- This tube takes water at 380 MPa from a robot's cutting valve down to the orifice, 1.7 litres a minute.
- Distances run from the mouth of the valve's seat.
- Valve end: a 60° seat, 8 across at its mouth, at the bottom of an M16 x 1.5 thread 12 deep.
- Orifice end: the orifice sits in a small steel mount with a 59° cone. A nut with an M16 x 1.5 thread, its edge at 78, presses that cone onto the tube's end at 96.
- Each seat is tightened with 45 Nm, and must seal metal to metal.
- A leak at either seat escapes through a 2 mm weep hole, in the valve's wall at 1.3 and in the nut's at 98.8.
- The nut, of 316 like the valve, comes off often, for new orifices, and the tube must not turn with it.
- Spray and, at times, abrasive.
- 100 a year.

Sealing comes first. The valve end is a 59° nose that goes 2 mm into the valve's 60° seat, and the other end has a 60° seat for the orifice's cone. Half a degree on each side makes contact a narrow ring, which tightens well. Neither shoulder reaches its neighbour: the 18 mm barrel stays 4 mm off the valve and 2 mm off the nut, so the cones take all the force.

The bore is 3.2 mm, where the water moves at only 3.5 m/s. The reliefs behind the threads are 13.6 mm across. Even if pressure acted on the full 8 mm mouth, its 19 kN would pull there with 139 MPa. The nose is thinner. Where it enters the seat it is 8 mm across, with a hoop stress of about 530 MPa at its bore. The water also presses on that wall with 380 MPa, which makes about 780 MPa by von Mises. The 45 Nm push the nose into its seat with some 20 kN, or 470 MPa along it, and raise that to about 950 MPa. So the 316 is cold-worked, to a yield strength of at least 650 MPa. Water alone would make the whole wall yield only at about 690 MPa, 1.8 times its pressure. With the push of the thread, the whole wall is at its limit under the first pressure already: the nose may settle a little, which takes some force off its seat. Every cut loads it afresh. Whether the seat stays tight, and how many cuts the nose bears, is still to be tested.

Two flats, 16 mm apart and 20 mm long, hold the tube while the nut is undone. Threads of 316 seize on each other when dry, so both get anti-seize paste each time they are screwed together. Everything else is turned from thick-walled tube.

The model, in FreeCAD:

```python
"""Nozzle tube. The mouth of the valve's seat lies at z = 204, and z runs toward the orifice."""

import math
import FreeCAD as App
import Part
from FreeCAD import Vector

UP = Vector(0, 0, 1)
LEAD_IN = 0.5      # chamfer on corners of the turned outline
CONE = math.tan(math.radians(59 / 2))
SEAT = math.tan(math.radians(60 / 2))
VALVE_OUTLET = (204, 216)
NOZZLE_SEAT, NOZZLE_CONE_IN, NOZZLE_END = 8, 2, 300
NOZZLE_TIP = NOZZLE_SEAT - 2 * SEAT * NOZZLE_CONE_IN
NOZZLE_TUBE = ([(10, VALVE_OUTLET[0] - NOZZLE_CONE_IN, 206.5), (16, 206.5, 217), (13.6, 217, 220), (18, 220, 280), (13.6, 280, 283), (16, 283, NOZZLE_END)],
               [(3.2, VALVE_OUTLET[0] - NOZZLE_CONE_IN, NOZZLE_END)])
TUBE_FLATS, TUBE_FLATS_Z = 16, (226, 246)


def section_of(shape):
    """The (r, z) outline of a turned shape, with a lead-in on each outer corner that has room for it."""
    outside, inside = shape
    points = [Vector(d / 2, 0, z) for d, a, b in outside for z in (a, b)] + [Vector(d / 2, 0, z) for d, a, b in inside[::-1] for z in (b, a)]
    out = []
    for before, here, after in zip(points[-1:] + points, points, points[1:] + points[:1]):
        u, v = here - before, after - here
        if u.x * v.z - u.z * v.x > 0 and here.x > 1 and min(u.Length, v.Length) >= 2:
            out += [here - u * (LEAD_IN / u.Length), here + v * (LEAD_IN / v.Length)]
        else:
            out.append(here)
    return out


def revolved(points):
    face = Part.Face(Part.makePolygon(points + points[:1]))
    return face.revolve(Vector(0, 0, 0), UP, 360)


def turn(shape):
    return revolved(section_of(shape))


def block(x, y, z):
    return Part.makeBox(abs(x[1] - x[0]), abs(y[1] - y[0]), abs(z[1] - z[0]), Vector(min(x), min(y), min(z)))


def cone_seat(mouth, at, way):
    return Part.makeCone(mouth / 2, 0.5, (mouth / 2 - 0.5) / SEAT, at, way * -1)


def cone_nose(shape):
    """Points the first step of a turned shape."""
    d, start, _ = shape[0][0]
    r = d / 2 + 0.1
    return revolved([Vector(NOZZLE_TIP / 2, 0, start), Vector(r, 0, start), Vector(r, 0, start + (r - NOZZLE_TIP / 2) / CONE)])


def spanner_flats(across, z):
    return [block((-across, across), (side * across / 2, side * across), z) for side in (-1, 1)]


tube = turn(NOZZLE_TUBE)
tube = tube.cut(cone_nose(NOZZLE_TUBE))
tube = tube.cut(cone_seat(NOZZLE_SEAT, Vector(0, 0, NOZZLE_END), UP))
for flat in spanner_flats(TUBE_FLATS, TUBE_FLATS_Z):
    tube = tube.cut(flat)

result = tube.removeSplitter()
Part.show(result)
```
